The sawn side of an aluminium slide carriage shows open slots and sharp edges; this part closes it. The face is 60 x 30 mm with 2 mm corner radii. On its mid-height, 15 mm to each side of the centre, are two round holes of 6.8 mm, more than 20 mm deep, left as extruded and varying by up to 0.15 mm. Steel washers lie against the carriage's underside and stick out 2.2 mm past the face, so nothing may reach below that underside. The part should add no more than 6 mm to the width. It is pushed on by hand without tools, carries only its own weight, and is prised off now and then to reach the slots. Quantity: 3,000 a year in a workshop machine.

With 3,000 a year and a shape that must hold itself, injection moulding in ABS fits. The cap is 4 mm thick, cored out to 2 mm walls so that it cools evenly. At 59.6 x 29.2 mm it sits just inside the face and clears the washers by 0.4 mm.

Two hollow pegs enter the holes. A plain round peg would be loose or too tight as the holes vary, so the 6.5 mm tube stays clear and three small ribs do the gripping. Their crests measure 7.08 mm, 0.28 mm over the hole. That covers the hole's 0.15 mm and an estimated 0.11 mm from moulding.

The ribs grip over only 4 mm and then taper to the tip, which guides the peg in by hand. They run straight from the root, so the mould needs no slides. The grip falls with each removal.

The part in CadQuery (millimetres):

```python
"""Side cover."""

import cadquery as cq

CARRIAGE_L = 60
CARRIAGE_H = 30
CARRIAGE_R = 2
CARRIAGE_CORE_D = 6.8
COVER_L, COVER_H = CARRIAGE_L - 0.4, CARRIAGE_H - 0.8  # just inside the profile, clear of the rollers' washers
COVER_T, COVER_EDGE, COVER_DRAFT = 4, 1.5, 1
COVER_WALL, COVER_FILLET = 2, 0.6
PEG_D, PEG_L, PEG_BORE = 6.5, 9, 3.6
PEG_TAPER, PEG_LEAD = 0.1, 0.3
RIBS, RIB_D, RIB_L = 3, CARRIAGE_CORE_D + 0.28, 4  # crush ribs, which grip the core as extruded over this length
RIB_R, RIB_TIP = 0.6, 0.1  # each is a triangle whose tip is cut off
CORE_X = [s * CARRIAGE_H / 2 for s in (-1, 1)]  # the carriage's cores and slots

floor, r, crest, bore = COVER_T - COVER_WALL, PEG_D / 2, RIB_D / 2, PEG_BORE / 2

# a tube with ribs that run straight from its root, so that it has no undercut
ribs = (
    cq.Workplane("XY", origin=(0, 0, floor))
    .polarArray(crest + RIB_TIP - RIB_R, 90, 360, RIBS)
    .polygon(3, 2 * RIB_R)
    .extrude(-floor - PEG_L)
)
envelope = (  # crest and lead-in
    cq.Workplane("XZ")
    .polyline([(0, floor), (0, -PEG_L), (r - PEG_LEAD, -PEG_L), (crest, -RIB_L), (crest, floor)])
    .close()
    .revolve(360, (0, 0), (0, 1))
)
tube = (
    cq.Workplane("XZ")
    .polyline([(bore, floor), (bore + PEG_TAPER, -PEG_L), (r - PEG_LEAD, -PEG_L), (r - PEG_TAPER, PEG_LEAD - PEG_L),
               (r, floor - COVER_FILLET), (r + COVER_FILLET, floor)])
    .close()
    .revolve(360, (0, 0), (0, 1))
)
peg = tube.union(ribs.intersect(envelope))

outline = cq.Sketch().rect(COVER_L, COVER_H).vertices().fillet(CARRIAGE_R).reset()
core = (
    cq.Sketch()
    .rect(COVER_L - 2 * COVER_WALL, COVER_H - 2 * COVER_WALL)
    .vertices()
    .fillet(CARRIAGE_R / 2)
    .reset()
)
cover = (
    cq.Workplane("XY")
    .placeSketch(outline)
    .extrude(COVER_T, taper=COVER_DRAFT)
    .faces(">Z")
    .edges()
    .chamfer(COVER_EDGE)
)
# cored out from behind
cover = cover.cut(cq.Workplane("XY").placeSketch(core).extrude(floor, taper=COVER_DRAFT))
cover = cover.faces(cq.selectors.NearestToPointSelector((0, 0, floor))).edges().fillet(COVER_FILLET)
for x in CORE_X:
    cover = cover.union(peg.translate((x, 0, 0)))

result = cover
```
